Design the mast-side half of a hoist's control housing. Datum: the centre of its main outer face; x runs up the mast, z away from it.

- Mast: 40 wide, with tapped M4 holes at x = ±248.
- Lid: rim 470 × 96, corner radius 16, meeting the back's rim at z = 6 across a 0.6 mm seam. Its tongue, 1.1 thick and 1.4 in from the outside, reaches z = 5. Its screw bosses, for 2.9 mm screws driven from the mast side, end at y = ±32 and x = -213, -50, 218, at z = 46, 73, 70.
- Two batteries, 99 × 79 × 56 and 1.1 kg each, at x = 16 and 143, tops at z = 62, on soft foam pads 5 thick that are squeezed to 3.5. A clamp plate is screwed down at z = 62 between them.
- Boards with undersides at z = 11: screws at x = -175 and -75, y = ±33; also at (-223, -17) and (-187, 14).

Battery gas must escape at the top. Splash-proof, flame-retardant; 3,000 a year.

At 3,000 a year, with this many seats, it is an injection moulding in flame-retardant PC-ABS, with 2.5 mm walls. Everything opens along z, so a two-plate mould without slides will do.

The back is a tray only 6 deep, which leaves the batteries open for fitting. A groove in its rim, 2.2 wide and 3 deep, takes a sponge strip that the lid's tongue presses.

The lid's screws come from behind, so six hollow posts rise to meet its bosses. The screw heads sit deep inside them, each on a nylon washer that seals the hole in a 1.5 mm end wall. Ears beyond both ends take the mast screws outside the seal. They hold the tray 1.5 mm off the mast.

An 18 mm high fence round each battery leaves 0.3 mm a side. Bosses with 8.5 mm deep pilot holes carry the boards and the clamp. The clamp's tall boss is cored from behind to keep its wall even. Three slots near the top end let the gas out, under a membrane.

CAD program (FreeCAD, mm):

```python
"""Case back."""

import math
import FreeCAD as App
import Part
from FreeCAD import Vector


def tan(angle):
    return math.tan(math.radians(angle))


EDGE = 0.5
MOUNT_D = 4
SPLIT = 6
WALL = 2.5
DRAFT = 1.5
ROOT_R = 0.8
RIM = 4.6
GROOVE = (1.2, 3.4)
GASKET_H = 3
PILOT = 2.3
SCREW_HOLE = 3.2
SCREW_BOSS = 6
WELL_WALL = 1.5
CASE_PLAN = 470, 96, 16
CROWN_X = 70
CROWN_Z = 91
CROWN_R = 1200
EAR_X, EAR_W, STAND_OFF = 248, 30, 1.5  # two ears hold it to the mast
CASE_SCREWS = [(x, y) for x in (-213, -50, 218) for y in (-32, 32)]
TOP_VENT_X = 218.5
BATTERY, BATTERY_X, BATTERY_Z = (99, 79, 56), (16, 143), 6  # 12 V 2.9 Ah blocks, both with tabs and valves up
GAP_X = sum(BATTERY_X) / 2
BATTERY_TOP = BATTERY_Z + BATTERY[2]
BOARD_X = -125
BOARD_Z = 11
BOARD_SCREWS = [(x, y) for x in (-50, 50) for y in (-33, 33)]
CHARGER_X = -205
CHARGER_SCREWS = [(-18, -17), (18, 14)]
SIDES = (-1, 1)
EARS = [(side * EAR_X, 0) for side in SIDES]
BOARD_SEATS = [(at + x, y, BOARD_Z) for at, screws in ((BOARD_X, BOARD_SCREWS), (CHARGER_X, CHARGER_SCREWS)) for x, y in screws]


def loop(arcs):
    """A closed wire of arcs, joined by straight lines."""
    edges = []
    for arc, following in zip(arcs, arcs[1:] + arcs[:1]):
        edges += [arc, Part.makeLine(arc.Vertexes[-1].Point, following.Vertexes[0].Point)]
    return Part.Wire(edges)


def outline(length, width, corner, z=0):
    """A rectangle with rounded corners."""
    x, y = length / 2 - corner, width / 2 - corner
    centres = [(x, y), (-x, y), (-x, -y), (x, -y)]
    return loop([
        Part.makeCircle(corner, Vector(cx, cy, z), Vector(0, 0, 1), 90 * i, 90 * (i + 1))
        for i, (cx, cy) in enumerate(centres)
    ])


def block(length, width, corner, height, taper=0):
    """A block with rounded corners, standing on z = 0."""
    base = outline(length, width, corner)
    if taper == 0:
        return Part.Face(base).extrude(Vector(0, 0, height))
    shrink = height * tan(taper)
    top = outline(length - 2 * shrink, width - 2 * shrink, corner - shrink, height)
    return Part.makeLoft([base, top], True, True)


def tray(length, width, corner, depth, edge, inset=0):
    """A drafted body from its rim at z = 0 down to its floor; with an inset, the room inside it."""
    body = block(length - 2 * inset, width - 2 * inset, corner - inset, depth - inset, DRAFT)
    floor = max(body.Faces, key=lambda face: face.CenterOfMass.z)
    return body.makeFillet(edge - inset, floor.Edges).rotated(Vector(0, 0, 0), Vector(1, 0, 0), 180)


def band(length, width, corner, insets, low, high):
    """A ring along a rim, between two insets and two heights."""
    outer, inner = [
        block(length - 2 * inset, width - 2 * inset, corner - inset, high - low) for inset in insets
    ]
    return outer.cut(inner).translated(Vector(0, 0, low))


def back_body(plan, inset=0):
    return tray(*plan, SPLIT, 3, inset).translated(Vector(0, 0, SPLIT))


def back_shell(plan):
    room = tray(*plan, SPLIT - WALL + RIM, RIM + EDGE, RIM).translated(Vector(0, 0, SPLIT))
    return back_body(plan).cut(room).cut(band(*plan, GROOVE, SPLIT - GASKET_H, SPLIT))


def post(x, y, root, tip, d, draft=1.0):
    """A drafted boss or core pin, d across at its tip."""
    height = tip - root
    return Part.makeCone(d / 2 + height * tan(draft), d / 2, height, Vector(x, y, root))


def roots(piece, *spot):
    """The edges where posts and ribs stand on the floor nearest that spot."""
    point = Part.Vertex(*spot)
    floor = min(piece.Faces, key=lambda face: face.distToShape(point)[0])
    outer = floor.OuterWire
    return [edge for wire in floor.Wires if not wire.isSame(outer) for edge in wire.Edges]


def well_top(x):
    """The screw wells of the back meet the lid's short bosses here."""
    return round(CROWN_Z - (x - CROWN_X) ** 2 / (2 * CROWN_R)) - 12


def case_wells(grow=0):
    """The screws' wells, and the hollow under the battery clamp's boss; grown by a wall, the posts round them."""
    wells = [(x, y, well_top(x)) for x, y in CASE_SCREWS] + [(GAP_X, 0, BATTERY_TOP - 8.5)]
    return [post(x, y, grow / 2, top - WELL_WALL + grow, 11 + 2 * grow) for x, y, top in wells]


def ears(inset=0, root=0):
    """A small tray beyond each end of the back; its root runs on under the back's floor."""
    ear = tray(EAR_W + root, EAR_W, 6, SPLIT + STAND_OFF, 3, inset)
    return [ear.translated(Vector(side * (EAR_X - root / 2), 0, SPLIT)) for side in SIDES]


def vent_slots(x):
    """The batteries' gas leaves at the top of the back. A membrane covers the slots."""
    slot = loop([
        Part.makeCircle(1, Vector(x, 4, 0), Vector(0, 0, 1), 0, 180),
        Part.makeCircle(1, Vector(x, -4, 0), Vector(0, 0, 1), 180, 360),
    ])
    cutter = Part.Face(slot).extrude(Vector(0, 0, CROWN_Z))
    return [cutter.translated(Vector(step, 0, 0)) for step in (-4, 0, 4)]


piece = back_shell(CASE_PLAN)
for ear, room in zip(ears(root=8), ears(WALL)):
    piece = piece.fuse(ear.cut(room).cut(back_body(CASE_PLAN, 1))).removeSplitter()

# a fence round each battery
fence, pocket = [
    block(BATTERY[0] + grow, BATTERY[1] + grow, 1 + grow / 2, 18, taper)
    for grow, taper in ((4.2, 0.5), (0.6, -0.5))
]
for x in BATTERY_X:
    at = Vector(x, 0, WALL)
    piece = piece.fuse(fence.translated(at)).cut(pocket.translated(at))

bosses = [*BOARD_SEATS, (GAP_X, 0, BATTERY_TOP)]
for boss in case_wells(WELL_WALL) + [post(x, y, top - 10, top, SCREW_BOSS) for x, y, top in bosses]:
    piece = piece.fuse(boss)
for well in case_wells():
    piece = piece.cut(well)
piece = piece.removeSplitter()
piece = piece.makeFillet(ROOT_R, roots(piece, BOARD_X, 0, WALL))

for x, y, top in bosses:
    piece = piece.cut(Part.makeCylinder(PILOT / 2, 8.5, Vector(x, y, top - 8.5)))
for spots, radius in ((CASE_SCREWS, SCREW_HOLE / 2 + 0.2), (EARS, MOUNT_D / 2 + 0.8)):
    for x, y in spots:
        piece = piece.cut(Part.makeCylinder(radius, CROWN_Z, Vector(x, y, -2 * STAND_OFF)))
for slot in vent_slots(TOP_VENT_X):
    piece = piece.cut(slot)

result = piece
Part.show(result)
```
